- Spacer between crankcase and valve plate of an air-cooled vacuum pump; it supports the cylinder sleeve.
- Datum: the crankcase's flat deck and the cylinder axis.
- Four M5 screws, 65 mm across and 50 mm along the shaft, pass from the head to the deck and clamp the stack.
- Valve plate: 77 × 65 mm, its underside 18.55 mm above the deck. It must press on the sleeve before it meets the frame.
- Sleeve: collar 56 mm in diameter and 10.55 mm long below the plate, then 52.85 mm in diameter down into the crankcase, which centres it.
- Fan guard: a tongue 38 mm wide, 30 to 33 mm from the axis on the fan side, rises 6 mm above the deck.
- Fan air comes up from the crankcase and must sweep the sleeve.
- Room air presses the plate down with about 177 N.
- Two per pump: 40,000 a year.

The frame does two jobs: it carries the clamping force past the sleeve, and it lets air reach the sleeve. Four corner posts round the screws take the force, with a thin wall joining them at left and right. Die casting in A380 forms posts, ledge and openings together; only the end faces and the sleeve's seat and hole are machined.

The frame is 18.5 mm high. Its ledge lies 10.5 mm below the top, while the sleeve's collar is 10.55 mm long. The sleeve thus stands 0.05 mm proud, and the plate nips it first. The seat is bored to 57 mm, 0.5 mm a side larger than the collar, because the crankcase does the centring.

On the fan side the ledge has a gap 41 mm wide. Air rises through it, flows round the collar and leaves by 54 mm windows on the two sides that face along the shaft. The guard's tongue fits in the same gap with 1.5 mm at each side.

CAD program (CadQuery, mm):

```python
"""Cylinder frame."""

import math
import cadquery as cq

BLOCK_W, BLOCK_D, BLOCK_R = 77, 65, 6.5  # outline of head flange, valve plate and cylinder frame
SCREW_X, SCREW_Y = 32.5, 25
SCREWS = [(i * SCREW_X, j * SCREW_Y) for i, j in ((-1, -1), (1, -1), (1, 1), (-1, 1))]
M5_CLEAR = 5.5
STOCK, WALL, DRAFT, CORE_DRAFT = 0.5, 3, 1.5, 2.5  # of the die castings
FRAME_H, LEDGE, WINDOW_W, GAP_W = 18.5, 8, 54, 41
SLEEVE_D = 56
SLEEVE_SPIGOT = 53


def lean(length, draft):
    """How far a drafted wall moves sideways over its length."""
    return length * math.tan(math.radians(draft))


def peg(at, along, d, length, draft):
    """A round boss or hole that narrows by its draft."""
    return cq.Workplane(
        obj=cq.Solid.makeCone(d / 2, d / 2 - lean(length, draft), length, cq.Vector(*at), cq.Vector(*along))
    )


def frame_casting():
    floor = LEDGE - WALL
    up, down = FRAME_H - LEDGE + WALL + STOCK, LEDGE - WALL + STOCK

    outside = (
        cq.Sketch()
        .rect(BLOCK_W + 0.5, BLOCK_D + 0.5)
        .push([(0, -BLOCK_D / 2)])  # the ledge ends round at the gap
        .rect(GAP_W - 0.4, 2 * WALL, mode="s")
        .reset()
        .vertices("<Y exc (<X or >X)")
        .fillet(2)
        .reset()
        .vertices("<X or >X")
        .fillet(BLOCK_R)
        .reset()
    )
    inside = (  # leaves a post at each screw
        cq.Sketch()
        .rect(BLOCK_W - 2 * WALL, 2 * SCREW_Y - 12)
        .rect(WINDOW_W + 1.5, BLOCK_D - 2 * WALL)
        .clean()
        .vertices()
        .fillet(3)
        .reset()
    )

    parting = cq.Workplane("XY", origin=(0, 0, floor))
    upper = parting.placeSketch(outside).extrude(up, taper=DRAFT)
    lower = (
        cq.Workplane("XY", origin=(0, 0, floor))
        .placeSketch(outside)
        .extrude(-down, taper=CORE_DRAFT)
    )
    upper_room = (
        cq.Workplane("XY", origin=(0, 0, floor + up))
        .placeSketch(inside)
        .extrude(-(FRAME_H - LEDGE), taper=CORE_DRAFT)
        .faces("<Z")
        .edges()
        .fillet(0.8)
    )
    lower_room = (
        cq.Workplane("XY", origin=(0, 0, floor - down))
        .placeSketch(inside)
        .extrude(down, taper=2 * CORE_DRAFT)
        .faces(">Z")
        .edges()
        .fillet(0.8)
    )

    # the gap widens both ways from the parting plane
    half, wide = GAP_W / 2, GAP_W / 2 + lean(down, CORE_DRAFT)
    gap = (
        cq.Workplane("XZ")
        .polyline([
            (-wide, floor - down), (wide, floor - down), (half, floor),
            (wide, floor + down), (-wide, floor + down), (-half, floor),
        ])
        .close()
        .extrude(BLOCK_D)
    )

    top, sill = FRAME_H + STOCK, LEDGE + STOCK
    narrow = WINDOW_W / 2 - lean(FRAME_H - LEDGE, CORE_DRAFT)
    window = (
        cq.Workplane("XZ")
        .polyline([(-narrow, sill), (narrow, sill), (WINDOW_W / 2, top), (-WINDOW_W / 2, top)])
        .close()
        .extrude(BLOCK_D, both=True)
    )

    frame = upper.union(lower).cut(upper_room).cut(lower_room).cut(gap).cut(window)
    for x, y in SCREWS:
        frame = frame.cut(peg((x, y, floor), (0, 0, 1), M5_CLEAR, up, -CORE_DRAFT))
        frame = frame.cut(peg((x, y, floor), (0, 0, -1), M5_CLEAR, down, -4))
    return frame


result = (
    frame_casting()
    .intersect(cq.Workplane("XY").box(2 * BLOCK_W, 2 * BLOCK_D, FRAME_H, centered=(True, True, False)))
    .copyWorkplane(cq.Workplane("XY", origin=(0, 0, FRAME_H)))
    .cboreHole(SLEEVE_SPIGOT, SLEEVE_D + 1, FRAME_H - LEDGE)  # seat of the sleeve
)
```
